- Cushions the end stops of a robot's elbow joint, in both directions.
- Sits on a steel pin of 20.03 mm diameter, which stands out of a flat machined face. From 16 to 18 mm above that face the pin has a lip 23 mm across, which must keep the buffer on.
- Two rounded cast bosses swing toward the pin, one from each side. At the ends of normal travel their flanks are 21.3 and 22.9 mm from the pin's axis. The buffer may not touch before that, but should be met within 3° more; the pin is 132 mm from the joint's axis.
- The bosses end 2 mm short of the flat face, with their edges rounded to 2 mm.
- Worst push: 1,020 N m at the joint, or 7.7 kN.
- Oil mist and dust; 300 a year.

The push comes from either side and the pin is round, so a plain ring works in every position and needs no key. It is 36 mm across. An 18 mm radius leaves 3.3 and 4.9 mm to the bosses at the ends of normal travel, and they then meet it about 1.5 and 2° later.

The length is 16 mm, which fills the space under the lip. The bore is 20.2 mm, an easy fit on the pin. It goes on before the pin is pressed in. A later replacement must stretch over the 23 mm lip by 14%, which polyurethane does and a hard plastic would not.

Past their rounded edges the bosses press on 12 mm of the length, so 7,700 / (12 × 20) gives about 32 MPa against the pin. That is high for soft rubber, and another reason for polyurethane. I turn it from rod, as 300 rings don't pay for a mould.

The part in build123d (millimetres):

```python
"""J3 buffer."""

import math
from types import SimpleNamespace as Sizes
from build123d import *

FRONT = (1, 0, 0)
FAR = (0, 1, 0)
CUT = Mode.SUBTRACT
PITCH = {3: 0.5, 4: 0.7, 5: 0.8, 6: 1, 8: 1.25, 10: 1.5, 12: 1.75, 16: 2, 20: 2.5, 25: 1.5, 32: 1.5, 40: 1.5}


def facing(at, out, x=None):
    return Plane(at, x or (FAR if abs(Vector(out).X) > 0.5 else Vector(FRONT) - Vector(out) * Vector(out).X), out)


j3_stop = Sizes(r=132, boss=46, rib=20, root=-122, pin=20, socket=26, lip=(23, 2), buffer=(36, 16))  # the steel pin, r from the joint's axis, between two bosses of the elbow; buffer: this ring's diameter and length


def outline(points, plane=Plane.XY, r=0):
    face = Face(Wire.make_polygon([(u, v, 0) for u, v in points]))
    face = face if face.normal_at().Z > 0 else Face(Wire.make_polygon([(u, v, 0) for u, v in points[::-1]]))
    return plane * (face.fillet_2d(r, face.vertices()) if r else face)


def spin(profile, plane=Plane.XY, mode=Mode.ADD):
    """Revolves (radius, height) points about the plane's normal."""
    revolve(outline(profile, Plane(plane.origin, plane.x_dir, -plane.y_dir)), Axis(plane.origin, plane.z_dir), mode=mode)


def broken(profile, size=0.5):
    """A turned profile with a lead-in chamfer on each outside corner."""
    points, out = [Vector(p) for p in profile], []
    sense = sum(a.cross(b).Z for a, b in zip(points, points[1:] + points[:1]))
    for a, b, c in zip(points[-1:] + points[:-1], points, points[1:] + points[:1]):
        before, after = (b - a).normalized(), (c - b).normalized()
        outside = before.cross(after).Z * math.copysign(1, sense) > 0.99 and b.X > 0 and min((b - a).length, (c - b).length) > 2 * size
        out += [b - before * size, b + after * size] if outside else [b]
    return [(p.X, p.Y) for p in out]


def drill(*groups):
    tools = []
    for h in groups:
        r = h.d / 2
        core = r - PITCH[h.d] / 2 if h.thread and not h.through else r
        profile = [(0, h.sink[1]), (h.sink[0] / 2, h.sink[1]), (h.sink[0] / 2, 0), (r, 0)] if h.sink else [(0, 0.2), (r, 0.2)]
        if h.cone:
            profile = [(0, 0.2), (h.cone / 2 + 0.2, 0.2), (r, r - h.cone / 2)]
        profile += [(r, -h.thread), (core, -h.thread)] * (core < r) + [(core, -h.depth), (0, -h.depth - (0 if h.through else 0.6 * core))]
        tool = Solid.revolve(outline(profile, Plane.XZ), 360, Axis.Z)
        tools += [facing(p, h.out) * tool for p in h.at]
    add(tools, mode=CUT)


def turned_piece(profile, *holes, plane=Plane.XY):
    with BuildPart() as part:
        spin(broken(profile), plane)
        if holes:
            drill(*holes)
    return part.part


j3_buffer_profile = [(j3_stop.pin / 2 + 0.1, 0), (j3_stop.buffer[0] / 2, 0), (j3_stop.buffer[0] / 2, j3_stop.buffer[1]), (j3_stop.pin / 2 + 0.1, j3_stop.buffer[1])]

result = turned_piece(j3_buffer_profile)
```
